A pocket tool carries a file for metal, cutting on the push, that doubles as a rule of at least 50 mm; it swings 180 degrees out of its handle on a 4.97 mm barrel, between two 0.38 mm washers in a 2.56 mm bay. With the file open, x from the barrel's axis to the tip and y to its back, a 2.5 mm stop pin stands at (-6.45, 4), and a lock leaf springs in sideways with its end at x = -3.8, from y = -7.3 to -3.3; with the file shut, the pin is at (6.45, -4) and a bump on the leaf, 0.95 mm across its top with 45 degree sides, sinks 0.35 mm in at (5.6, 4.95). The bay is free to x = 81 and down to y = -6, a nail can reach the file's side from x = 25 to 50, and 50,000 a year are needed for outdoor use.

The bay leaves exactly 1.8 mm, so the file is blanked from 1.9 mm strip of 420 and ground flat to that. It reaches 75 mm from the barrel's axis.

One face has single-cut teeth, 0.9 mm apart and 0.4 mm deep, slanted 20 degrees. Steep fronts and sloping backs meet in sharp crests. They are broached while the steel is soft, and the 60 millimetre ticks on the other face, counted from the tip, are milled. Hardening to 55 HRC follows.

On the tang, a horn meets the pin when open and a flat at y = -2.75 rests on it when shut. A lobe behind the bore has a 7.5 degree ramp, ground last, on which the lock leaf wedges without play. A 1.85 mm hole sits 0.1 mm off the bump, so one flank pulls the file shut. The nail slot is 2.3 mm wide, more than the strip's thickness, so a punch survives.

The model, in FreeCAD:

```python
"""File."""

import FreeCAD as App
import Part
from FreeCAD import Vector
from math import atan2, cos, degrees, radians, sin, tan


def polar(r, angle, about=(0, 0)):
    return about[0] + r * cos(radians(angle)), about[1] + r * sin(radians(angle))


TOOL_T = 1.8
SPAN = 86
LOCK_BORE = 5
LOCK_X = SPAN - 3.8
LOCK_Y = -3.3
LOCK_PLAY, LOCK_RAMP = 0.05, 7.5  # the leaf wedges 0.5 into the tang, 1.1 with the pivot's play taken up, and would be slack at 2.1
BUMP_AT = (LOCK_X - 1.8, LOCK_Y - 1.65)
BUMP_D = 0.95
BUMP_SUNK = 0.35
DETENT_D = 1.85
PIN_D = 2.5
PIN = (6.45, 4)
SPINE = 7.2
TANG_R = 4.9
LOBE_R = 6.2
KICK_Y = PIN_D / 2 - PIN[1]
LOCK_FACE = LOCK_X - SPAN + LOCK_PLAY - TOOL_T * tan(radians(LOCK_RAMP))
KICK = [(5.4, KICK_Y, 0.5), (8.8, KICK_Y, 0.5)]  # lies on the stop pin when closed
NAIL_AT = (33.1, -3.5)
NAIL_SLOT = (15.6, 2.3)
FILE_SPINE = 8
FILE_L, FILE_Y, RULE, TICKS, TICK_DEPTH = 75, -3.8, 60, (2.6, 2, 1.3), 0.15
FILE_X, FILE_PITCH, FILE_TEETH, FILE_DEPTH, FILE_SLANT, FILE_RAKE = 17, 0.9, 66, 0.4, 20, -6  # single cut, on the push


def profile(corners):
    """An outline: its corners are (x, y) or (x, y, radius)."""
    points = [Vector(c[0], c[1], 0) for c in corners]
    path = []
    for i, (x, y, *radius) in enumerate(corners):
        corner = points[i]
        if radius:
            r = radius[0]
            back = (points[i - 1] - corner).normalize()
            ahead = (points[(i + 1) % len(points)] - corner).normalize()
            half = back.getAngle(ahead) / 2
            reach = r / tan(half)
            middle = corner + (back + ahead).normalize() * (r / sin(half) - r)
            path.append((corner + back * reach, middle, corner + ahead * reach))
        else:
            path.append((corner, None, corner))
    edges = []
    for i, (start, middle, end) in enumerate(path):
        edges.append(Part.LineSegment(path[i - 1][2], start).toShape())
        if middle is not None:
            edges.append(Part.Arc(start, middle, end).toShape())
    return Part.Wire(edges)


def prism(points, along):
    """A closed polygon, extruded."""
    return Part.Face(Part.makePolygon([*points, points[0]])).extrude(along)


BUMP_ON_TANG = (SPAN - BUMP_AT[0], -BUMP_AT[1])
DETENT_AT = polar((DETENT_D - BUMP_D) / 2 - BUMP_SUNK, 90 + degrees(atan2(BUMP_ON_TANG[1], BUMP_ON_TANG[0])), BUMP_ON_TANG)  # off the bump, so that one flank pulls


def long_tool(corners, bore=LOCK_BORE):
    """A blade on a tang with a horn for the stop pin, and a lobe and a detent hole for the lock leaf."""
    touch, face = polar(PIN_D / 2, 15, (-PIN[0], PIN[1])), LOCK_FACE - 0.05
    lobe = Part.makeCylinder(LOBE_R, TOOL_T).common(
        Part.makeBox(4.7 - face, LOBE_R + 1, TOOL_T, Vector(face, -LOBE_R - 1, 0))
    )
    tang = Part.makeCylinder(TANG_R, TOOL_T)
    outline = profile([(4.7, -4), *KICK, *corners, (-2.8, SPINE - 0.3, 6), (*polar(0.45, 105, touch), 0.3), polar(3, -75, touch), (0, 0)])
    blade = Part.Face(outline).extrude(Vector(0, 0, TOOL_T))
    return (
        lobe.fuse(tang)
        .fuse(blade)
        .removeSplitter()
        .cut(Part.makeCylinder(bore / 2, TOOL_T))
        .cut(Part.makeCylinder(DETENT_D / 2, TOOL_T, Vector(*DETENT_AT, 0)))
    )


def lock_ramp():
    """The metal ground off the lobe of the tool."""
    rise = tan(radians(90 - LOCK_RAMP))
    corners = [(-1, rise), (1, -rise), (-1, -rise)]
    return prism(
        [Vector(LOCK_FACE + x, LOCK_Y + 0.5, TOOL_T + z) for x, z in corners],
        Vector(0, -(LOCK_Y + 0.5 + LOBE_R), 0),
    )


def slot(x, y, length, width):
    """A slot along x, centred on (x, y)."""
    r = width / 2
    left, right = x - length / 2 + r, x + length / 2 - r
    outline = Part.Wire([
        Part.LineSegment(Vector(left, y - r, 0), Vector(right, y - r, 0)).toShape(),
        Part.Arc(Vector(right, y - r, 0), Vector(right + r, y, 0), Vector(right, y + r, 0)).toShape(),
        Part.LineSegment(Vector(right, y + r, 0), Vector(left, y + r, 0)).toShape(),
        Part.Arc(Vector(left, y + r, 0), Vector(left - r, y, 0), Vector(left, y - r, 0)).toShape(),
    ])
    return Part.Face(outline).extrude(Vector(0, 0, TOOL_T))


def file_blank():
    blank = long_tool([(10, FILE_Y, 0.5), (FILE_L, FILE_Y, 0.5), (FILE_L, SPINE, 1), (56, SPINE, 50), (42, FILE_SPINE, 50), (20, FILE_SPINE, 50), (6, SPINE, 50)])
    nail = slot(NAIL_AT[0], FILE_SPINE + NAIL_AT[1], *NAIL_SLOT)
    return blank.cut(nail)


def tick(i):
    return TICKS[0 if i % 10 == 0 else 1 if i % 5 == 0 else 2]


def file_cut():
    """The section across the teeth, in (along the blade, into its face): steep fronts and sloping backs meet in sharp crests."""
    front = FILE_DEPTH * tan(radians(-FILE_RAKE))
    teeth = [point for i in range(FILE_TEETH) for point in ((i * FILE_PITCH, 0), (i * FILE_PITCH + front, FILE_DEPTH))]
    return [*teeth, (FILE_TEETH * FILE_PITCH, 0), (FILE_TEETH * FILE_PITCH, -1), (0, -1)]


file = file_blank()
marks = []
for i in range(1, RULE + 1):
    diamond = [(TICK_DEPTH, 0), (0, TICK_DEPTH), (-TICK_DEPTH, 0), (0, -TICK_DEPTH)]
    marks.append(prism(
        [Vector(FILE_L - i + x, FILE_Y - 1, TOOL_T + z) for x, z in diamond],
        Vector(0, tick(i) + 1, 0),
    ))
file = file.cut(marks)
file = file.cut(lock_ramp())

teeth = prism([Vector(x, -40, z) for x, z in file_cut()], Vector(0, 80, 0))
teeth.Placement = App.Placement(Vector(FILE_X, 0, 0), App.Rotation(Vector(0, 0, 1), FILE_SLANT))
result = file.cut(teeth)
Part.show(result)
```
